An optical encoder needs its lamp and circuit board held true to a motor's shaft, at up to 75 °C, in 20,000 motors a year. The datum is a flat seat in the rear bracket, inside a 45 mm recess. The bracket offers a 12 H7 centre hole, a 2.1 mm hole at radius 15.5 mm and 120 degrees, and two M2 threads 37 mm apart on the x axis. The 44 mm board lies 7.9 mm from the seat, fixed by the same screws, with a round hole at 50 degrees and a slot at 200 degrees for 1.5 mm pegs at radius 17.7 mm. Between them turns a glass disc, 30 mm across, from 5.05 to 6.05 mm off the seat. Its hub has a 16 mm flange that reaches to 3.85 mm from the seat, and a 12 mm shim on that to 3.35 mm. A 7.5 mm shaft passes through the centre. The lamp is a 4.7 mm can, 3.3 mm high, with a tabbed 5.4 mm rim; it must shine through the disc at radius 12.5 mm and 30 degrees. Its two leads leave the base toward the bracket, whose seat has a pocket 2.6 mm deep for their bends, and go down to the board at radius 20 mm.

Lamp, board and bracket have to agree in position, so one moulding locates all three. PBT with 30% glass keeps its size at 75 °C and is stiff in thin walls.

The part is a shallow cup 37 mm across. Its 1.6 mm floor lies on the bracket, and its wall sets the board's distance and closes round the disc, with about 1.7 mm of room, or 0.7 mm at the screws' bosses. A pilot of 11.95 mm centres it in the 12 mm hole, and a 2 mm peg fixes its angle. The centre hole of 8.8 mm clears the shaft.

On the rim two 1.5 mm pegs take the board. Bosses in the wall pass the two screws, so these clamp board, holder and bracket in one stack.

The lamp drops into a 4.8 mm pocket from the bracket's side and stops on a ledge with a 3.4 mm window. A recess follows its tabbed rim, so it goes in only one way round. The boss ends 0.45 mm above the disc, and passes the hub's flange with 0.9 mm of room. The leads bend over in the bracket's pocket and run down outside the cup's wall.

The model, in CadQuery:

```python
"""Encoder holder. Carries lamp and board, and closes round the disc. The board's seat is z = 0"""

from math import cos, radians, sin
import cadquery as cq

COVER_H = 14
BREAK = 0.3  # chamfers and lead-ins
ENCODER_SEAT = 1.5
REAR_OPENING_D = 12
SCREW_BOSS_D = 5.6
BOARD_SEAT = 7.6
HOLDER_D, HOLDER_WALL, HOLDER_SCREWS, HOLDER_PILOT_H, HOLDER_PLAY = 37, 1.6, 37, 2, 0.05
HOLDER_PEG_D, HOLDER_PEG_H, HOLDER_PEG_R, HOLDER_PEG_ANGLE = 2, 1.5, 15.5, 120  # turns the holder to the bracket
BOARD_PEG_D = 1.5
BOARD_PEG_H = 0.9
BOARD_PEG_ANGLES = (50, 200)
TRACK_R = 12.5
LAMP_ANGLE, LAMP_SEAT, LAMP_WINDOW = 30, 4, 3.4
LAMP_D = 4.7
LAMP_H = 3.3
LAMP_FLANGE_D = 5.4
LAMP_FLANGE_H = 0.25
LAMP_TAB = 1
CLEAR = {2: 2.4, 2.5: 2.9, 3: 3.4}
HOLDER_H = COVER_H + ENCODER_SEAT - BOARD_SEAT


def polar(radius, angle):
    return radius * cos(radians(angle)), radius * sin(radians(angle))


HOLDER_HOLES = [(side * HOLDER_SCREWS / 2, 0) for side in (1, -1)]
HOLDER_PEG = polar(HOLDER_PEG_R, HOLDER_PEG_ANGLE)
BOARD_PEGS = [polar((HOLDER_D - HOLDER_WALL) / 2, a) for a in BOARD_PEG_ANGLES]


def up(z):
    return cq.Workplane("XY", origin=(0, 0, z))


def lamp_flange(height, play=0):
    """The rim of a TO-46 can, with the tab that marks its anode."""
    tab = (
        up(0)
        .center(LAMP_FLANGE_D / 2, 0)
        .rect(2 * (LAMP_TAB + play), LAMP_TAB + 2 * play)
        .extrude(height)
        .rotate((0, 0, 0), (0, 0, 1), -45)
    )
    return up(0).circle(LAMP_FLANGE_D / 2 + play).extrude(height).union(tab)


floor, lamp = HOLDER_H - HOLDER_WALL, polar(TRACK_R, LAMP_ANGLE)
holder = (
    up(floor)
    .circle(HOLDER_D / 2)
    .extrude(HOLDER_WALL)
    .union(up(floor).pushPoints(HOLDER_HOLES).circle(SCREW_BOSS_D / 2).extrude(HOLDER_WALL))
)

# pilot and peg for the bracket
for at, d, height in (((0, 0), REAR_OPENING_D - HOLDER_PLAY, HOLDER_PILOT_H), (HOLDER_PEG, HOLDER_PEG_D, HOLDER_PEG_H)):
    holder = holder.union(
        up(HOLDER_H).center(*at).circle(d / 2).extrude(height).faces(">Z").edges().chamfer(BREAK)
    )

wall = (
    up(floor)
    .circle(HOLDER_D / 2)
    .extrude(-floor, taper=0.6)
    .cut(up(floor).circle(HOLDER_D / 2 - HOLDER_WALL - 0.2).extrude(-floor, taper=-0.6))
    .union(up(floor).pushPoints(HOLDER_HOLES).circle(SCREW_BOSS_D / 2).extrude(-floor, taper=0.6))
)
holder = holder.union(wall)

# pegs for the board
holder = holder.union(
    up(0)
    .pushPoints(BOARD_PEGS)
    .circle(BOARD_PEG_D / 2)
    .extrude(-BOARD_PEG_H)
    .faces("<Z")
    .edges()
    .chamfer(BREAK)
)

# the lamp's boss is tied to the wall
holder = holder.union(
    up(floor)
    .center(TRACK_R + 1, 0)
    .slot2D(2 + LAMP_D + 2.6, LAMP_D + 2.6)
    .extrude(LAMP_SEAT - 0.7 - floor, taper=1)
    .rotate((0, 0, 0), (0, 0, 1), LAMP_ANGLE)
)

holder = (
    holder.copyWorkplane(up(HOLDER_H + HOLDER_PILOT_H))
    .pushPoints([(0, 0)])
    .hole(REAR_OPENING_D - 2 * HOLDER_WALL)
    .copyWorkplane(up(HOLDER_H))
    .pushPoints(HOLDER_HOLES)
    .hole(CLEAR[2])
    .copyWorkplane(up(HOLDER_H))
    .pushPoints([lamp])
    .cboreHole(LAMP_WINDOW, LAMP_D + 0.1, HOLDER_H - LAMP_SEAT)
)
holder = holder.cut(
    lamp_flange(HOLDER_WALL, 0.15)
    .rotate((0, 0, 0), (0, 0, 1), LAMP_ANGLE)
    .translate((*lamp, LAMP_SEAT + LAMP_H - LAMP_FLANGE_H - 0.1))
)

result = holder
```
